Three small belt pulleys in each robot are keyed to 8 mm shafts and must be drawn up against a shoulder from below. What I need is the piece between the pulley and the screw in the shaft's end.

Take the floor of the recess in the pulley's lower face as datum. The recess is Ø13 and 2.5 mm deep, and the pulley's bore is 8 mm. The shaft ends 0.5 mm above that floor, inside the bore, with an M3 thread 9 mm deep. Below the floor there are only 4.5 mm to the casting, for this piece and the screw's head together, and the pulley turns at up to 5,100 rpm.

The key carries the torque; this piece only holds the pulley up, with a few hundred newtons. It runs dry, indoors. 1,800 a year.

The height decides this one. A 2 mm washer with an ordinary M3 socket head of 3 mm needs 5 mm, and there are 4.5. So the screw's head has to disappear into the washer.

I use a disc 3 mm thick with a 90° countersink of Ø6.72 for an M3 countersunk screw. The cone is about 1.7 mm deep, which leaves 1.3 mm of straight hole under it. Seated in the recess, the disc stands 0.5 mm out of the pulley and clears the casting by 1.5 mm.

The outside is Ø12, which drops into the Ø13 recess and overlaps the 8 mm bore by 2 mm, less at the keyway. The shaft's end lies above the recess floor, so the disc pulls on the pulley alone.

It is laser-cut from S235 sheet, countersunk, tumbled and zinc-plated.

CAD program (CadQuery, mm):

```python
"""Pulley washer, drawn upside down: z = 0 is the face on the recess floor, and the countersink at z = 3 faces down in the robot."""

import cadquery as cq

CLEAR = {3: 3.4, 4: 4.5, 5: 5.5, 6: 6.6}
PULLEY_WASHER_D, PULLEY_WASHER_T, PULLEY_SINK_D = 12, 3, 6.72  # ISO 10642 M3

result = (
    cq.Workplane("XY")
    .circle(PULLEY_WASHER_D / 2)
    .extrude(PULLEY_WASHER_T)
    .faces(">Z")
    .workplane()
    .cskHole(CLEAR[3], PULLEY_SINK_D, 90)
)
```
